The cup carries the blade motor of a robotic mower and slides up and down to set the cutting height. Sizes are in mm from the motor's axis; z 0 is the face on which the blade guard is clamped from below.

- Guide: a fixed drum, bore 70.3, between 120.5 and 190 above the ground. z 0 travels from 38 to 118 above the ground.
- Motor: 57 × 60, 22 spigot, four M4 screws at (±14,±14), 0.5 N m peak. Its 4.5 lead leaves at the top, on the −x side.
- Height screw: 20 across, 47 behind the axis, with a groove 4.5 wide and 3 deep. A 4 × 12 steel pin at z 122 follows it. The drum is slotted 27 wide there.
- End stops round the screw meet the cup at z 116 and z 128.
- Loads: raising the head takes 20 N; a forced screw puts 540 N on the pin.
- Wet grass below, dry electronics above. A rubber bellows, clamped between the cup's underside and the blade guard, runs up to the floor round the drum and keeps water out of the drum. 4,000 a year.

The cup must slide freely in the drum, wet or dry, with 0.3 mm of play. PA6-GF30 can swell by half a percent, which is 0.35 mm on 70 mm and would jam. PBT-GF30 hardly takes up water.

A cup drawn lengthwise would need draft, and so a loose fit at one end. I part the mould along the cup instead, so the outside is a true 70 mm cylinder, 128 mm high. Slides form the inside, whose walls thin from 3.6 to 2.5 mm.

The motor stands on a 3 mm floor, with an O-ring groove that keeps water out. A keyhole in the rim grips its lead.

A lug 12 mm high surrounds the screw with 0.4 mm of clearance all round. Its two faces meet the end stops, so a forced screw loads the lug and not the cup's wall. The pin is glued into a boss on the lug and held over 9 mm. At 540 N the hole's mouth sees about 80 MPa, which must be tested.

The part in FreeCAD (millimetres):

```python
"""Motor cup."""

import math
import FreeCAD as App
import Part
from FreeCAD import Vector

SIDES = (1, -1)
WALL = 3  # the cup's floor, on which the motor stands
GLUE_LINE = 0.2
KNOB_Y = -138
LEAD_CLIP = dict(mouth=0.8, grip=0.2)  # its mouth as a part of the lead's diameter, and how much its seat is under that
CUTTER_Y = -185
CUP_R = 35
CUP_HIGH = 128
CUP_LUG = 12
SCREW_D = 20
MOTOR_HOLES = [(side * 14, end * 14) for side in SIDES for end in SIDES]
PIN_D, PIN_Z = 4, CUP_HIGH - CUP_LUG / 2
MOTOR_SEAL = dict(bore=48, cord=1.5, wide=2.1, deep=1.15)
LUG_BORE = SCREW_D + 0.8
MOTOR_LEAD = dict(d=4.5, z=CUP_HIGH - 6)  # gripped in the cup's rim, it rides up and down a slot in the drum


def lean(height, draft):
    return abs(height) * math.tan(math.radians(draft))


def peg(d, z0, z1, draft=0.0, at=(0, 0), along_x=False):
    """A round post or hole, d across at z0, that narrows toward z1; a negative draft widens it.

    With along_x it lies along x, from x = z0 to z1, and at is its (y, z).
    """
    way = math.copysign(1, z1 - z0)
    if along_x:
        foot, axis = Vector(z0, at[0], at[1]), Vector(way, 0, 0)
    else:
        foot, axis = Vector(at[0], at[1], z0), Vector(0, 0, way)
    if not draft:
        return Part.makeCylinder(d / 2, abs(z1 - z0), foot, axis)
    end = d / 2 - math.copysign(lean(z1 - z0, abs(draft)), draft)
    return Part.makeCone(d / 2, end, abs(z1 - z0), foot, axis)


def polygon(points):
    """The face inside an outline of 3D points."""
    return Part.Face(Part.makePolygon(points + points[:1]))


def turned(outline):
    """The solid of revolution about z of an outline of (radius, z)."""
    return polygon([Vector(r, 0, z) for r, z in outline]).revolve(Vector(0, 0, 0), Vector(0, 0, 1), 360)


def from_side(outline, half):
    """An outline of (y, z), drawn out across the mower."""
    return polygon([Vector(-half, y, z) for y, z in outline]).extrude(Vector(2 * half, 0, 0))


def motor_lead_seat():
    """A keyhole along x with a flared mouth, into which the motor's lead is pressed from above."""
    d, z = MOTOR_LEAD["d"], MOTOR_LEAD["z"]
    neck = LEAD_CLIP["mouth"] * d / 2
    flank = [(neck, z), (neck, CUP_HIGH - 2), (neck + 1.5, CUP_HIGH + 1)]
    mouth = from_side(flank + [(-y, high) for y, high in flank[::-1]], 6)
    return peg(d - LEAD_CLIP["grip"], -6, 6, at=(0, z), along_x=True).fuse(mouth)


def make_ring(bore, outside, z0, z1):
    return peg(outside, z0, z1).cut(peg(bore, z0, z1))


lug, foot = (0, KNOB_Y - CUTTER_Y), CUP_HIGH - CUP_LUG
pin = (lug[1], PIN_Z)
keel = polygon([
    Vector(0, 0, foot),
    Vector(20, 0, foot + lean(20, 0.6)),
    Vector(20, 0, 200),
    Vector(-20, 0, 200),
    Vector(-20, 0, foot + lean(20, 0.6)),
]).extrude(Vector(0, 70, 0))

cup = turned([(0, 0), (CUP_R - 1, 0), (CUP_R, 1), (CUP_R, CUP_HIGH), (0, CUP_HIGH)])
cup = cup.fuse(peg(SCREW_D + 7, foot, CUP_HIGH, at=lug).common(keel))
cup = cup.fuse(peg(8.6, 11, 19.5, 1, pin, along_x=True)).removeSplitter()

cup = cup.cut(peg(2 * CUP_R - 7.2, WALL, CUP_HIGH, -0.5))
cup = cup.cut(peg(LUG_BORE, foot, CUP_HIGH, -0.55, lug))
cup = cup.cut(peg(PIN_D + GLUE_LINE / 2, 0, 20, at=pin, along_x=True))
cup = cup.cut(peg(PIN_D + 0.7, 19.5, 18.8, 30, pin, along_x=True))

cup = cup.cut(peg(22.2, 0, WALL))
for at in MOTOR_HOLES:
    cup = cup.cut(peg(4.5, 0, WALL, at=at))

ring = MOTOR_SEAL["bore"] + MOTOR_SEAL["cord"]
cup = cup.cut(make_ring(ring - MOTOR_SEAL["wide"], ring + MOTOR_SEAL["wide"], WALL - MOTOR_SEAL["deep"], WALL))  # groove for the motor's O-ring
cup = cup.cut(motor_lead_seat().translated(Vector(-CUP_R, 0, 0)))

result = cup.removeSplitter()
Part.show(result)
```
